Filming pilots put a 160 g action camera on top of the quadcopter's nose, and this piece holds it; we make 200 a year. The camera has two fingers, 15 mm wide, for gaps of 3.2 mm at 6.2 pitch, and an M5 bolt whose nut is 8 mm across flats. It should tilt 35° up. From a point on the deck between two M3 screws at y ±15.5, x forward, the pivot is at x 12.3, z 15.7, and the deck ends at x 13.5. A hexagonal standoff, 4.7 across flats, crosses at x 20.2, z 4, between side plates that are 22 mm apart and rise above the deck from x 8.7 forward. Pull-outs press down on the pivot with 13 N.

The pivot lies above the deck, 1.2 mm behind its front edge, so the 13 N presses the piece straight down onto it. The standoff ahead and the screwed ears behind keep it from tipping.

Three prongs, 3 mm thick with 3.2 gaps, take the camera's fingers. The web between them is cut to 8.8 round the pivot, which lets 15 mm fingers tilt to 39° before they touch. Coves stiffen the feet of the outer prongs. A boss on the left holds the nut in a hexagon 8.1 across and 3.4 deep.

The standoff's bore is hexagonal, 5.0 across flats, so the standoff can't turn while its screws are driven. The wall at the bore's corners is only about 1.1 mm, which is the place to watch. The body is 21.7 wide, to drop between the side plates.

It is nylon, printed on its side so that the prongs lie along the layers, with pockets from below to save weight.

CAD program (FreeCAD, mm):

```python
"""Action camera mount. The origin lies on the top plate, between the front screws."""

import math

import FreeCAD as App
import Part
from FreeCAD import Vector

ARM_T = 6
BASE_T = 3
TOP_T = 2.5
BRACE_T = 2.5
UPRIGHT_L, CROSS_L, STANDOFF_AF = 25, 22, 4.7
CUP_H = 3
BRACE_Z = CUP_H
ARM_Z = BRACE_Z + BRACE_T
BASE_Z = ARM_Z + ARM_T
BAY_Z = BASE_Z + BASE_T
TOP_Z = BAY_Z + UPRIGHT_L
DECK_Z = TOP_Z + TOP_T
PRINT_PLAY = 0.3  # a printed piece on its seat
M3_PRINTED = 3.4
LEAD_IN = 0.4
FRONT_POST = (71, 15.5)
UPPER_CROSS = (91.2, 46)
PIVOT, PRONG_R, PRONG_T, PRONG_GAP, PIVOT_HOLE, FINGER_ROOM_R = (83.3, 57.7), 7.3, 3, 3.2, 5.3, 8.8
NUT_BOSS_D, NUT_BOSS_TOP_D, NUT_BOSS_H = 13.4, 11.2, 2.4
NUT_POCKET_AF, NUT_POCKET_DEPTH = 8.1, 3.4  # takes an ISO 4032 M5 nut, 7.78 to 8 across flats
MOUNT_W, MOUNT_REAR, MOUNT_WAIST_X, MOUNT_EDGE, WEB_TOP = CROSS_L - PRINT_PLAY, 69, 79.5, 0.6, 53
EAR_R, EAR_T, EAR_ROOT_Y = 3.5, 3, 9.5
MOUNT_COVE = [(70.2, 45, 0.5), (72, 45, 1.8), (78.2, 45, 1.8), (89.7, 49.7, 1.8), (92.6, 49.6, 0.5)]  # x, z, size
MOUNT_CORE = [(86, 4.4), (79.5, 4.4), (74.5, 7.5), (72, 2)]  # x, height: pockets from below save weight


def rounded(corners):
    """A face through corners (x, y, radius)."""
    points = [Vector(x, y, 0) for x, y, radius in corners]
    bends = []
    for k, (x, y, radius) in enumerate(corners):
        back = (points[k - 1] - points[k]).normalize()
        ahead = (points[(k + 1) % len(points)] - points[k]).normalize()
        half = back.getAngle(ahead) / 2
        reach = radius / math.tan(half)
        inward = (back + ahead).normalize()
        middle = points[k] + inward * (radius / math.sin(half) - radius)
        bends.append((points[k] + back * reach, middle, points[k] + ahead * reach))
    edges = []
    for k, (start, middle, end) in enumerate(bends):
        edges.append(Part.LineSegment(bends[k - 1][2], start).toShape())
        if corners[k][2]:
            edges.append(Part.Arc(start, middle, end).toShape())
    return Part.Face(Part.Wire(edges))


def hull(circles):
    """A face with a taut outline round circles (x, y, radius), listed counterclockwise; radius 0 is a corner."""
    tangents = []
    for (x1, y1, r1), (x2, y2, r2) in zip(circles, circles[1:] + circles[:1]):
        angle = math.atan2(y2 - y1, x2 - x1) - math.acos((r1 - r2) / math.hypot(x2 - x1, y2 - y1))
        out = Vector(math.cos(angle), math.sin(angle), 0)
        tangents.append((Vector(x1, y1, 0) + out * r1, Vector(x2, y2, 0) + out * r2, angle))
    edges = []
    for k, (x, y, radius) in enumerate(circles):
        start, end, angle = tangents[k]
        if radius:
            arrival, last_angle = tangents[k - 1][1:]
            mid = last_angle + (angle - last_angle) % (2 * math.pi) / 2
            middle = Vector(x + radius * math.cos(mid), y + radius * math.sin(mid), 0)
            edges.append(Part.Arc(arrival, middle, start).toShape())
        edges.append(Part.LineSegment(start, end).toShape())
    return Part.Face(Part.Wire(edges))


def across(face, y, width):
    """A block on a face in side view, with y at the middle of its width."""
    block = face.extrude(Vector(0, 0, width))
    block.Placement = App.Placement(
        Vector(-FRONT_POST[0], y + width / 2, -DECK_Z), App.Rotation(Vector(1, 0, 0), 90)
    )
    return block


def hexagon(center, y, flat_r, turn=0):
    """A hexagonal wire across the y axis, flat_r from its centre to a flat."""
    r = flat_r / math.cos(math.pi / 6)
    angles = [math.radians(turn + 60 * k) for k in range(6)]
    points = [Vector(center.x + r * math.cos(a), y, center.z + r * math.sin(a)) for a in angles]
    return Part.makePolygon(points + points[:1])


def mount_core():
    """The side view of a pocket under the gap between two prongs."""
    roof = [(x, DECK_Z + height, 1) for x, height in MOUNT_CORE]
    return rounded([(roof[0][0], DECK_Z, 0), *roof, (roof[-1][0], DECK_Z, 0)])


Y = Vector(0, 1, 0)
pivot = Vector(PIVOT[0] - FRONT_POST[0], 0, PIVOT[1] - DECK_Z)
upper_cross = Vector(UPPER_CROSS[0] - FRONT_POST[0], 0, UPPER_CROSS[1] - DECK_Z)
nose_r, prong_pitch = UPPER_CROSS[1] - DECK_Z, PRONG_T + PRONG_GAP
prongs_w = 2 * prong_pitch + PRONG_T
profile = hull([
    (MOUNT_REAR, DECK_Z, 0),
    (*UPPER_CROSS, nose_r),
    (*PIVOT, PRONG_R),
    (MOUNT_REAR, DECK_Z + EAR_T, 0),
])

prongs = []
for k in (-1, 0, 1):
    prong = across(profile, k * prong_pitch, PRONG_T)
    flanks = [e for e in prong.Edges if e.BoundBox.YLength < PRONG_T / 2]
    prongs.append(prong.makeFillet(MOUNT_EDGE, [e for e in flanks if e.CenterOfMass.z > nose_r + 1]))

# web between the prongs, under the camera's fingers
web = across(profile, 0, 2 * prong_pitch)
web = web.cut(Part.makeCylinder(FINGER_ROOM_R, MOUNT_W, pivot - Y * (MOUNT_W / 2), Y))
web = web.cut(Part.makeBox(
    UPPER_CROSS[0] + nose_r - PIVOT[0], MOUNT_W, PIVOT[1] + PRONG_R - WEB_TOP,
    Vector(pivot.x, -MOUNT_W / 2, WEB_TOP - DECK_Z),
))

# saddle round the upper cross standoff
saddle = across(hull([
    (MOUNT_WAIST_X - EAR_T, DECK_Z, 0),
    (*UPPER_CROSS, nose_r),
    (MOUNT_WAIST_X - EAR_T, DECK_Z + EAR_T - MOUNT_EDGE, 0),
]), 0, MOUNT_W)

ear = hull([
    (MOUNT_REAR, EAR_ROOT_Y, 0),
    (MOUNT_WAIST_X, EAR_ROOT_Y, 0),
    (MOUNT_WAIST_X, MOUNT_W / 2, 0),
    (*FRONT_POST, EAR_R),
]).extrude(Vector(0, 0, EAR_T))
ears = Part.makeBox(MOUNT_WAIST_X - MOUNT_REAR, 2 * EAR_ROOT_Y, EAR_T, Vector(MOUNT_REAR, -EAR_ROOT_Y, 0))
ears = ears.fuse(ear).fuse(ear.mirror(Vector(0, 0, 0), Y)).removeSplitter()
ears = ears.makeFillet(MOUNT_EDGE, [e for e in ears.Edges if e.CenterOfMass.z > EAR_T - 0.01])
ears.translate(Vector(-FRONT_POST[0], 0, 0))

# coves along the feet of the outer prongs
sections = []
for x, z, size in MOUNT_COVE:
    section = rounded([(-1, -1, 0), (size, -1, 0), (size, -0.1, 0), (0.1 * size, 0.1 * size, 0.9 * size), (-0.1, size, 0), (-1, size, 0)])
    # x and y of the section become y and z
    place = App.Placement(Vector(x - FRONT_POST[0], prongs_w / 2, z - DECK_Z), App.Rotation(Vector(1, 1, 1), 120))
    sections.append(section.OuterWire.transformed(place.toMatrix()))
cove = Part.makeLoft(sections, True, True)

boss = Part.makeCone(NUT_BOSS_D / 2, NUT_BOSS_TOP_D / 2, NUT_BOSS_H, pivot + Y * (prongs_w / 2), Y)

part = Part.makeCompound(prongs)
for piece in (web, saddle, ears, cove, cove.mirror(Vector(0, 0, 0), Y), boss):
    part = part.fuse(piece).removeSplitter()

boss_top = prongs_w / 2 + NUT_BOSS_H
cuts = [
    Part.Face(hexagon(pivot, boss_top, NUT_POCKET_AF / 2, 30)).extrude(Y * -NUT_POCKET_DEPTH),
    Part.makeLoft([
        hexagon(pivot, boss_top, NUT_POCKET_AF / 2 + LEAD_IN, 30),
        hexagon(pivot, boss_top - LEAD_IN, NUT_POCKET_AF / 2, 30),
    ], True, True),
    Part.makeCylinder(PIVOT_HOLE / 2, MOUNT_W, pivot - Y * (MOUNT_W / 2), Y),
    # keeps the standoff from turning while its screws are driven
    Part.Face(hexagon(upper_cross, -MOUNT_W / 2, (STANDOFF_AF + PRINT_PLAY) / 2)).extrude(Y * MOUNT_W),
]
for way in (1, -1):
    cuts.append(Part.makeLoft([
        hexagon(upper_cross, way * MOUNT_W / 2, STANDOFF_AF / 2 + LEAD_IN),
        hexagon(upper_cross, way * (MOUNT_W / 2 - LEAD_IN), STANDOFF_AF / 2),
    ], True, True))
    cuts.append(across(mount_core(), way * prong_pitch / 2, PRONG_GAP))
    cuts.append(Part.makeCylinder(M3_PRINTED / 2, EAR_T, Vector(0, way * FRONT_POST[1], 0)))
for tool in cuts:
    part = part.cut(tool)

result = part.removeSplitter()
Part.show(result)
```
